Design the floor of a steel cable box that hangs overhead indoors. The box is 432 wide, and our press brake can't fold floor and 406 mm sides as one deep U.

Measure from the duct wall's outer face, the centre line and the box's underside, in mm.

- The sides' inner faces are 428 apart. The duct wall is 3 thick. Floor, sides and duct wall become one permanent body.
- The end panel stays removable. Its inner face is at 544, and its M5 screws enter from outside at ±61 and ±183, 12 up. The sides carry their own flanges for it, starting 21 up.
- The installer's strut crosses underneath at 470, with 3/8 in bolts at ±150.

Box and cables weigh about 580 N (280 + 3 x 100); assume that the strut may carry all of it. We need 1,000 a year.

A flat sheet with one fold does this job. It is laser-cut from 2 mm DC01, which folds and welds easily, and is painted after the sides and duct wall are welded on, so that the seams are covered too.

The sheet is 428 wide, to fit between the sides, and stops at the duct wall's inner face. At the other end a flange turns up to 20 mm. It gives the removable panel a seat and stiffens the only edge that isn't welded. Its top lies 1 mm below the sides' flanges, so the folds don't meet.

Four 6.4 mm holes in the flange take M5 clinch nuts. The sheet alone would give a screw only 2 / 0.8 = 2.5 threads, and fixed nuts let the panel be screwed on from outside. Two 11 mm holes leave the 3/8 in strut bolts about 1.5 mm of play for site errors.

CAD program (FreeCAD, mm):

```python
"""Box floor."""

import math

import FreeCAD as App
import Part
from FreeCAD import Vector

THICK = 2  # the floor's sheet, and the box's sides
CLINCH_M5 = 6.4
BOX_W = 432
BOX_L = 546
RIM = 20
RIM_SCREW = 12  # screw line from the outer face
PANEL_PITCH_X = 122
PANEL_SCREW_XS = [(k - 1.5) * PANEL_PITCH_X for k in range(4)]
DUCT_WALL_T = 3
TRAPEZE_X, TRAPEZE_Y, TRAPEZE_HOLE = 150, -470, 11  # 3/8 in bolts hold the floor on the installer's strut
SIDES = (-1, 1)


def drill(spots, direction, diameter, depth):
    """Holes along the direction, reaching depth to both sides of the spots."""
    return [Part.makeCylinder(diameter / 2, 2 * depth, spot - direction * depth, direction) for spot in spots]


WALL_X = BOX_W / 2 - THICK  # inner face of the box's sides
PANEL_FLANGE_Y = 1.5 * THICK - BOX_L  # middle of the flanges that the end panel is screwed to
TRAPEZE_BOLTS = [Vector(s * TRAPEZE_X, TRAPEZE_Y, 0) for s in SIDES]

# section of the bent sheet, with an inner bend radius of THICK
OUTER_Y = PANEL_FLANGE_Y - THICK / 2
INNER_Y = PANEL_FLANGE_Y + THICK / 2
BEND_Y, BEND_Z = INNER_Y + THICK, 2 * THICK  # centre of the bend


def at(y, z):
    """A point of the section, on the floor's -x end."""
    return Vector(-WALL_X, y, z)


def bend(radius):
    """The quarter arc about the bend's centre, from the flange to the floor."""
    d = radius * math.sqrt(0.5)
    return Part.Arc(
        at(BEND_Y - radius, BEND_Z),
        at(BEND_Y - d, BEND_Z - d),
        at(BEND_Y, BEND_Z - radius),
    ).toShape()


outer_line = Part.makeLine(at(OUTER_Y, RIM), at(OUTER_Y, BEND_Z))
bottom_line = Part.makeLine(at(BEND_Y, 0), at(-DUCT_WALL_T, 0))
end_line = Part.makeLine(at(-DUCT_WALL_T, 0), at(-DUCT_WALL_T, THICK))
top_line = Part.makeLine(at(-DUCT_WALL_T, THICK), at(BEND_Y, THICK))
inner_line = Part.makeLine(at(INNER_Y, BEND_Z), at(INNER_Y, RIM))
rim_line = Part.makeLine(at(INNER_Y, RIM), at(OUTER_Y, RIM))
section = Part.Wire(
    [outer_line, bend(2 * THICK), bottom_line, end_line, top_line, bend(THICK), inner_line, rim_line]
)

floor = Part.Face(section).extrude(Vector(2 * WALL_X, 0, 0))
panel_screws = [Vector(x, PANEL_FLANGE_Y, RIM_SCREW) for x in PANEL_SCREW_XS]
holes = drill(panel_screws, Vector(0, 1, 0), CLINCH_M5, THICK)
holes += drill(TRAPEZE_BOLTS, Vector(0, 0, 1), TRAPEZE_HOLE, 2 * THICK)

result = floor.cut(holes)
Part.show(result)
```
